Two rack doors are held shut by a bar that swings on one and drops into a hook on the other. The bar ties the doors together; a drop bolt at the foot of each holds it to a plate on the floor. From the pivot's axis: the pivot is a Ø24.7 journal, 8.7 mm long between its shoulder and a circlip. The hook is 134 to 146 mm away, open at the top, with a slot 12 mm wide whose floor lies 15 mm below the axis. Fixed Ø14 pins, centred 38 mm along the bar from the pivot's axis and 22 mm to the side of its middle line, stop the bar when level and again after it has been lifted through 120°, where it must stay by itself. Somebody in gloves works it many times a day, and may tug at the shut door with 300 N. Sixty a year will do.

Gravity does the latching, so the part needs no spring: level, the bar lies in the hook; past the vertical, it leans on the second pin.

It is laser-cut from 8 mm S355, which leaves 0.7 mm of end play on the journal and fits the 12 mm slot loosely. The bar is 30 mm deep, so its lower edge rests on the slot's floor. If the pivot held it rigidly, a 300 N tug at the hook would bend it flatwise with 300 x 140 / (30 x 8² / 6) = 131 MPa.

Round the 25 mm hole the eye is 50 mm across, leaving 12.5 mm of steel. The bar runs on to 310 mm and turns down into a grip 30 mm wide that reaches 120 mm below the axis. That puts the glove 134 mm clear of the hook. Corners are rounded and both faces chamfered for the hand.

CAD program (FreeCAD, mm):

```python
"""Latch bar."""

import FreeCAD as App
import Part
from FreeCAD import Vector

EDGE = 0.5  # chamfer of the cut edges that a hand meets
PIN_D = 25
LATCH_L = 310
LATCH_W = 30
LATCH_T = 8
LATCH_GRIP = 120
ENDS = (0, -1)


def break_edges(part, ends=ENDS):
    """Chamfers the edges of the lowest (0) and the highest (-1) face."""
    flats = [f for f in part.Faces if f.BoundBox.ZLength < EDGE]
    flats.sort(key=lambda f: f.CenterOfMass.z)
    return part.makeChamfer(EDGE, [edge for end in ends for edge in flats[end].Edges])


bar = Part.makeBox(LATCH_L, LATCH_W, LATCH_T, Vector(0, -LATCH_W / 2, 0))
grip = Part.makeBox(LATCH_W, LATCH_GRIP, LATCH_T, Vector(LATCH_L - LATCH_W, -LATCH_GRIP, 0))
p = bar.fuse(grip).removeSplitter()
p = p.makeFillet(8, [e for e in p.Edges if e.BoundBox.ZLength > LATCH_T / 2])
p = p.fuse(Part.makeCylinder(PIN_D, LATCH_T)).removeSplitter()
p = break_edges(p)
p = p.cut(Part.makeCylinder(PIN_D / 2, LATCH_T))

result = p
Part.show(result)
```
